Chips of 0.5 to 1.2 mm must be pressed flat into a test socket by the same lid. This part, carried in the lid, does the pressing. Heights in mm from the board, lid shut; x and y from the chip's middle.
- Chip: 6 square, underside at z 7.4, in a 6.1 square pocket whose rim is at z 8.7.
- Carried by two fixed pins, 1.2 diameter, along x at y 0, z 15.4, from x ±3.2 to ±10.2.
- Lid: underside at z 11.4. Pockets round the pins run from x ±5.25 to ±8.25, 4.0 wide in y, up to z 19.6. A vent over the chip's middle, 2.7 x 2.5 at the underside, runs right through the lid.
- Four springs, 2.7 outside and 2.1 inside, at (±7.45, ±4.15), push down with up to 8.5 N in all.
- It must lie flat on the chip although the lid arrives at an angle.
- Guide posts at (3.6, ±8), 1.4 diameter, stand up to z 9.5.
- Hot air and a thermocouple must reach the chip.
- 150 °C; 20,000 a year.

The 0.7 mm spread in chip thickness calls for a pad that slides, and the swinging lid for one that rocks. Two lugs with upright slots on the lid's pins do both. The slots are 1.4 mm wide for the 1.2 mm pins and 3.1 mm long, which gives 1.9 mm of stroke.

The plate is 18 x 11.6 mm: wide enough to sit under all four springs, short enough to pass between the guide posts. Low spigots centre the springs. Below the plate, a square boss of about 5.2 mm, 1.05 mm tall, reaches into the pocket. On a 0.5 mm chip the plate still clears the pocket's rim by 0.25 mm, so all the force goes to the chip.

A 2.4 mm hole through the middle lets in air and a thermocouple. About 22 mm² of flat face remains, so 8.5 N presses with under 0.4 MPa.

PEI keeps its shape in the oven. The pad is injection moulded, parted at the top of the plate, with slides for the slots.

The part in CadQuery (millimetres):

```python
"""Pressure pad. Slides and rocks on two pins"""

import cadquery as cq

DRAFT = 0.6
PLAY = 0.1  # gap a side between a lug's slot and its pin
ROOT_R = 0.35  # inside corners
SIDE = 12
CHIP_T = 0.85
PAD_PIVOT = (0, 15.4)
PAD_PIN_D = 1.2
SEAT = 7.4
CORE_AT = (7.45, 4.15)
LUG_X = 6.25
PAD_SIZE, PAD_UNDER, PAD_TOP, PAD_FACE, SPIGOT_D, SPIGOT_H = (18, 11.6), 9.3, 10.5, 5.2, 1.8, 0.8
PAD_DROP = 1.1
PAD_RISE = 0.8
LUG_T = 1.6
LUG_W = 3.6


def two(x, y=0):
    return [(x, y), (-x, y)]


def four(x, y):
    return two(x, y) + two(x, -y)


def drafted(size, places, z0, z1, taper=DRAFT, corner=0):
    """Pockets or bosses that narrow from z0 to z1; size is a diameter or (x, y)."""
    outline = cq.Sketch().push(places)
    outline = outline.rect(*size) if isinstance(size, tuple) else outline.circle(size / 2)
    if corner:
        outline = outline.reset().vertices().chamfer(corner)
    plane = cq.Plane(origin=(0, 0, z0), xDir=(1, 0, 0), normal=(0, 0, z1 - z0))
    return cq.Workplane(plane).placeSketch(outline.reset()).extrude(abs(z1 - z0), taper=taper)


MIDDLE = [(0, 0)]

lug_slot = (
    cq.Workplane("YZ")
    .center(PAD_PIVOT[0], PAD_PIVOT[1] + (PAD_DROP - PAD_RISE) / 2)
    .slot2D(PAD_DROP + PAD_RISE + PAD_PIN_D, PAD_PIN_D + 2 * PLAY, 90)
    .extrude(SIDE, both=True)
)

pad = (
    drafted(PAD_SIZE, MIDDLE, PAD_TOP, PAD_UNDER, corner=1)
    .union(drafted((PAD_FACE, PAD_FACE), MIDDLE, PAD_UNDER, SEAT + CHIP_T))
    .union(drafted((LUG_T, LUG_W), two(LUG_X), PAD_TOP, PAD_PIVOT[1] + PAD_DROP + LUG_W / 2))
)
# roots of the lugs and of the pad face
roots = cq.selectors.BoxSelector(
    (-LUG_X - LUG_T, -PAD_FACE, PAD_UNDER - 0.1), (LUG_X + LUG_T, PAD_FACE, PAD_TOP + 0.1), boundingbox=True
)
pad = pad.edges(roots).fillet(ROOT_R)
pad = pad.faces(">Z").edges("|X").chamfer(0.7)
pad = pad.cut(lug_slot)
pad = pad.union(drafted(SPIGOT_D, four(*CORE_AT), PAD_TOP, PAD_TOP + SPIGOT_H, taper=5))
pad = pad.cut(drafted(2.4, MIDDLE, PAD_TOP, SEAT + CHIP_T))  # lets oven air or a thermocouple reach the chip

result = pad
```
